- Hollow motor shaft of a small robot joint: 3,000 rpm, 0.8 Nm peak, 0.7 Nm from the brake.
- All positions are from its front end.
- Front: the reducer's wave generator has a 25.03 mm pilot bore, 3.5 mm deep, and four M2 screws on a 21 mm circle that enter 5 mm.
- A 25 mm lip seal runs at 4.5 to 8.5 mm.
- Two ball bearings, 25 × 37 × 7 mm, sit at 10 to 17 and 41 to 48 mm. Their inner rings measure 28.8 mm at the balls.
- The magnet rotor has a 28 mm bore and sits at 18 to 34 mm. It is bonded on from the front.
- The brake hub (52 to 60 mm) and an encoder cup (from 62.2 mm, with its floor at 67.8 mm) have 24 mm bores and are locked by M3 set screws at 57.5 and 65.6 mm. The hub's bore has a flat, 11.53 mm from the axis.
- Inside the rear end: a 20 × 3 mm seal at 55.5 mm and a 21 × 4 mm bearing at 59.5 mm.
- A 15.9 mm tube runs through the middle.
- 1,500 a year.

A seal and two bearings run on this shaft, so I turn it in 42CrMo4, harden it, and grind the journals to 25.01 mm.

The bore is 17 mm. It clears the tube by 0.56 mm all round and leaves a 4 mm wall at the front, where each M2 thread keeps 1 mm of metal on both sides.

Between the bearings the shaft is 27.94 mm. Its ends are the bearing shoulders, low enough to stay under the balls, and the rotor bonds onto it. A 31 mm collar at 34 to 37 mm stops the rotor.

The tail is 23.94 mm, so brake hub and encoder cup slide on. One flat, 11.5 mm from the axis, drives the hub and takes the set screws. Inside, the tail is bored to 20 and 21.03 mm for seal and bearing. Under the flat the wall is 1.5 mm at the hub's set screw and 1 mm at the cup's. That is ample for 0.7 Nm, but not for a hard-driven screw: an M3 at 0.9 Nm pushes with about 1.5 kN and squeezes the tail oval beside the bearing. So hub and cup are fixed with retaining compound, which suits their 0.06 mm gap, and the screws are only nipped. The shaft is 67.5 mm long.

CAD program (FreeCAD, mm):

```python
"""Wrist rotor shaft. Its front end is at z = -33, its rear end at z = 34.5."""

import FreeCAD as App
import Part
from FreeCAD import Vector
import math

SLIP = 0.03  # on the diameter of the tail bearing's bore
K5 = 0.01  # on the diameter of a ground bearing journal
BOND = 0.06  # off the diameter of a bonded seat
BREAK = 0.3
COARSE = {2: 0.4, 2.5: 0.45, 3: 0.5, 4: 0.7, 5: 0.8, 6: 1, 8: 1.25, 12: 1.75}
CORE = {2: 1.6, 2.5: 2.05, 3: 2.5, 4: 3.3, 5: 4.2, 6: 5, 8: 6.8}
BALL_W, SPRING_H, LIP = 7, 1.5, 1.5  # rotor bearings, their wave spring and its shoulder
TAIL_BALL_W, TAIL_RECESS, TAIL_OUT = 4, 4, 3.5  # the cable tube's bearing; how far the shaft stands over the brake

# J4 to J6
cam_web, cam_pcd, cam, cams = 3, 21, (2, 8), 4
shaft_z, shaft_d, shaft_bore, seat_d, collar_d, tail_d = -33, 25, 17, 28, 31, 24
flat, tail_ball_d, tail_seal_d, tail_seal_w = 11.5, 21, 20, 3
front_ball_z, rear_ball_z = -23, 8
iron_z, iron = -15, 16
brake_w = 13

# The heights that follow from the sizes. z runs along the joint's axis toward the shaft's rear end.
iron_end = iron_z + iron
brake_z = rear_ball_z + BALL_W + SPRING_H + LIP
tail_z = brake_z + 1
brake_top = brake_z + brake_w
shaft_end = brake_top + TAIL_OUT
tail_ball_z = shaft_end - TAIL_RECESS - TAIL_BALL_W
tail_seal_z = tail_ball_z - 1 - tail_seal_w


def chamfered(outline):
    """The corners of an outline of (diameter, z) or (diameter, z, chamfer), as (radius, z)."""
    corners, out = [(p[0] / 2, p[1]) for p in outline], []
    for k, (here, given) in enumerate(zip(corners, outline)):
        if len(given) == 2:
            out.append(here)
            continue
        for other in (corners[k - 1], corners[(k + 1) % len(corners)]):
            share = given[2] / math.dist(here, other)
            out.append(tuple(a + (b - a) * share for a, b in zip(here, other)))
    return out


def half_section(outline):
    """The face of a turned shape, on the XZ plane."""
    points = [Vector(r, 0, z) for r, z in chamfered(outline)]
    return Part.Face(Part.makePolygon(points + points[:1]))


def circle_of(pcd, count, z=0):
    """Places on a pitch circle, half a pitch off the x axis."""
    angles = [math.radians(180 / count + 360 * k / count) for k in range(count)]
    return [Vector(pcd / 2 * math.cos(a), pcd / 2 * math.sin(a), z) for a in angles]


def drill(shape, places, d, depth):
    """Holes from the front end, toward the rear."""
    return shape.cut([Part.makeCylinder(d / 2, depth, place) for place in places])


def core_depth(thread, depth):
    return depth + 3 * COARSE[thread]


def tap(shape, places, thread, depth):
    shape = drill(shape, places, thread, depth)
    return drill(shape, places, CORE[thread], core_depth(thread, depth))


def rotor_shaft_outline():
    journal, seat, tail = shaft_d + K5, seat_d - BOND, tail_d - BOND
    shoulder, collar, bore = front_ball_z + BALL_W, iron_end + 3, tail_ball_d + SLIP
    return [(shaft_bore, shaft_z), (journal, shaft_z, BREAK), (journal, shoulder), (seat, shoulder, BREAK), (seat, iron_end), (collar_d, iron_end),
            (collar_d, collar), (seat, collar), (seat, rear_ball_z), (journal, rear_ball_z), (journal, tail_z), (tail, tail_z), (tail, shaft_end, BREAK),
            (bore, shaft_end, BREAK), (bore, tail_ball_z), (tail_seal_d, tail_ball_z), (tail_seal_d, tail_seal_z), (shaft_bore, tail_seal_z)]


cam_tap = cam[1] - cam_web + 1

part = half_section(rotor_shaft_outline()).revolve(Vector(0, 0, 0), Vector(0, 0, 1), 360)
# the flat drives the brake's hub, and takes the set screws
part = part.cut(Part.makeBox(tail_d, tail_d, shaft_end - tail_z, Vector(flat, -tail_d / 2, tail_z)))
part = tap(part, circle_of(cam_pcd, cams, shaft_z), cam[0], cam_tap)

result = part
Part.show(result)
```
